The last shaft of a servo turns the horn with 0.58 N m at stall, while a pushrod pulls 58 N at z = 8.7 mm. z = 0 is the mounting face.

It runs in bearings of 4 × 7 × 2 mm (z = 4.8 to 6.8, inner ring 4.75 mm across) and 2 × 6 × 2.3 mm (−2.7 to −0.4); the lower takes 83 N. Thrust comes both ways. An 11-tooth pinion 4.75 mm away drives it up to z = 4.7: module 0.25, 25°, shift +0.4, ratio 27:11. The gear room is 7.2 mm wide. Other wheels pass 1.37 mm from the axis below z = 0.1, and 1.6 mm from it up to 2.15.

A sensor rotor from −3.1 to −5.1 has a 1.49 mm D-hole, flat at 0.45 mm. The horn needs 15 splines, 3.9 mm across, above 7.3, and an M2 screw. Fixed posts, faces at ±90° from neutral, radius 3.05 to 3.57 and 2.1 high, must stop it at ±77°. Yearly: 4,000.

The 27-tooth wheel is 7.0 mm across its tips and carries 580 / 3.375 = 172 N, so it gets a 2.45 mm face in case-hardened 16MnCr5. Moulding gives teeth, spline, flat and stop in one piece. The journals are ground afterwards, and the M2 thread is tapped and kept out of the hardening.

The axle is 2.5 mm thick, which clears the passing wheel by 0.12 mm. Under the gear it bends to 83 × 3.8 / 1.53 = 206 MPa, with an R0.3 fillet there.

The axle's lower end rests on the small bearing's inner ring against inward thrust. A 4.4 mm shoulder under the upper bearing takes outward thrust with 0.03 mm of play, and touches only the inner ring.

The stop is a sector under the wheel, ±13° wide and 3.5 mm in radius. It meets a post when 77 + 13 = 90°.

The model, in CadQuery:

```python
"""Output gear. With stock on its journals, and without the tapped hole, it is the moulded blank."""

import math
import cadquery as cq

EDGE = 0.1
LEAD_L = 0.3
TIP_W = 0.15
MODULE, WHEEL, ANGLE, SHIFT, ADDENDUM, BACKLASH, MESH_Z, FACE = 0.25, 27, 25, 0.4, 0.9, 0.02, 2.25, 2.45  # to the output gear
WHEEL_CLEARANCE, WHEEL_FILLET = 0.2, 0.45  # the room in the wheel's roots and the height of the root fillets, in modules
END_PLAY = 0.03
SPLINE_TEETH, SPLINE_D, SPLINE_ROOT_D, SPLINE_LAND = 15, 3.9, 3.4, 0.2
SPLINE_Z, SPLINE_TOP, SPLINE_CHAMFER = 7.3, 10.1, 0.15
HORN_THREAD = 2.0
HORN_PITCH = 0.4
HORN_THREAD_L = 3.7
HORN_DRILL_L = 4.5
SHOULDER_D, AXLE_D, AXLE_FILLET = 4.4, 2.5, 0.3  # the shoulder holds outward thrust and the axle's end inward thrust
SHAFT_D, SHAFT_END, FLAT_TOP, FLAT_X = 1.5, -5.0, -3.05, 0.45  # the end that turns the sensor
STOP_TOOTH_R, STOP_TOOTH_Z, STOP_TOOTH_ANGLE = 3.5, 0.1, 13  # under the wheel; it meets a post of the deck at 77 deg each way
UPPER_BORE, UPPER_WIDTH, UPPER_Z = 4.0, 2.0, 4.8
LOWER_BORE, LOWER_WIDTH, LOWER_Z = 2.0, 2.3, -2.7
DECK_Z = LOWER_Z + LOWER_WIDTH


def level(z):
    return cq.Workplane("XY", origin=(0, 0, z))


def polar(radius, degrees):
    return (radius * math.cos(math.radians(degrees)), radius * math.sin(math.radians(degrees)))


def toothed():
    """The outline of the wheel: involute flanks, full round roots, and a tooth on +X."""
    shift = -SHIFT
    pitch_r, pressure, pitch = MODULE * WHEEL / 2, math.radians(ANGLE), 360 / WHEEL
    base_r, tip_r = pitch_r * math.cos(pressure), pitch_r + MODULE * (ADDENDUM + shift)
    root_r = tip_r - MODULE * (2 * ADDENDUM + WHEEL_CLEARANCE)
    foot_r = max(base_r, root_r + WHEEL_FILLET * MODULE)
    thickness = MODULE * (math.pi / 2 + 2 * shift * math.tan(pressure)) - BACKLASH / 2
    flank = []
    for r in (foot_r + (tip_r - foot_r) * (k / 5) ** 1.5 for k in range(6)):
        roll = math.acos(min(base_r / r, 1))
        flank.append((r, math.degrees(thickness / (2 * pitch_r) + math.tan(pressure) - pressure - math.tan(roll) + roll)))
    foot_a, tip_a = flank[0][1], flank[-1][1]
    outline = level(MESH_Z).moveTo(*polar(foot_r, -foot_a))
    for turn in (k * pitch for k in range(WHEEL)):
        outline = (
            outline
            .spline([polar(r, turn - a) for r, a in flank[1:]], includeCurrent=True)
            .threePointArc(polar(tip_r, turn), polar(tip_r, turn + tip_a))
            .spline([polar(r, turn + a) for r, a in reversed(flank[:-1])], includeCurrent=True)
            .threePointArc(polar(root_r, turn + pitch / 2), polar(foot_r, turn + pitch - foot_a))
        )
    return outline.close()


def sector(z, radius, half_angle):
    """A slice of a disc about +X."""
    return (
        level(z)
        .moveTo(0, 0)
        .lineTo(*polar(radius, -half_angle))
        .threePointArc((radius, 0), polar(radius, half_angle))
        .close()
    )


def spline_grooves():
    """The vee grooves of the horn spline."""
    pitch = 360 / SPLINE_TEETH
    tip_a, root_a = pitch / 2 - math.degrees(SPLINE_LAND / SPLINE_D), math.degrees(SPLINE_LAND / SPLINE_ROOT_D) / 2
    side = [(SPLINE_ROOT_D / 2, root_a), (SPLINE_D / 2, tip_a), (UPPER_BORE, tip_a)]
    grooves = level(SPLINE_Z)
    for turn in (k * pitch for k in range(SPLINE_TEETH)):
        grooves = grooves.polyline(
            [polar(r, turn - a) for r, a in side] + [polar(r, turn + a) for r, a in reversed(side)]
        ).close()
    return grooves


stock = 0.0
tapped = True

c = SPLINE_CHAMFER
shoulder_z, journal_top = UPPER_Z - END_PLAY, UPPER_Z + UPPER_WIDTH
shaft_r, lower_r, upper_r, spline_r = SHAFT_D / 2 + stock, LOWER_BORE / 2 + stock, UPPER_BORE / 2 + stock, SPLINE_D / 2
corner_r = AXLE_D / 2 + EDGE

gear = (
    cq.Workplane("XZ")
    .polyline([
        (0, SHAFT_END), (SHAFT_D / 2 - TIP_W, SHAFT_END), (shaft_r, SHAFT_END + LEAD_L + 2 * stock), (shaft_r, FLAT_TOP),
        (lower_r, FLAT_TOP + LEAD_L), (lower_r, DECK_Z), (AXLE_D / 2, DECK_Z), (AXLE_D / 2, MESH_Z), (SHOULDER_D / 2, MESH_Z),
        (SHOULDER_D / 2, shoulder_z), (upper_r, shoulder_z), (upper_r, journal_top), (spline_r, journal_top + LEAD_L),
        (spline_r, SPLINE_TOP - c), (spline_r - c, SPLINE_TOP), (0, SPLINE_TOP)])
    .close()
    .revolve(360, (0, 0, 0), (0, 1, 0))
    .edges(cq.selectors.BoxSelector(
        (-corner_r, -corner_r, MESH_Z - EDGE), (corner_r, corner_r, MESH_Z + EDGE), boundingbox=True))
    .fillet(AXLE_FILLET)
)
gear = gear.union(toothed().extrude(FACE))
gear = gear.union(sector(STOP_TOOTH_Z, STOP_TOOTH_R, STOP_TOOTH_ANGLE).extrude(MESH_Z - STOP_TOOTH_Z))
gear = gear.cut(spline_grooves().extrude(SPLINE_TOP - SPLINE_Z))

# the flat that turns the sensor, with its lead-in
flat = (
    cq.Workplane("XZ")
    .polyline([(FLAT_X - TIP_W, SHAFT_END), (SHAFT_D, SHAFT_END), (SHAFT_D, FLAT_TOP), (FLAT_X, FLAT_TOP), (FLAT_X, SHAFT_END + LEAD_L)])
    .close()
    .extrude(SHAFT_D, both=True)
)
gear = gear.cut(flat)
if tapped:
    gear = (
        gear.faces(">Z")
        .workplane(origin=(0, 0, SPLINE_TOP))
        .cboreHole(HORN_THREAD - HORN_PITCH, HORN_THREAD, HORN_THREAD_L, HORN_DRILL_L)
    )

result = gear
```
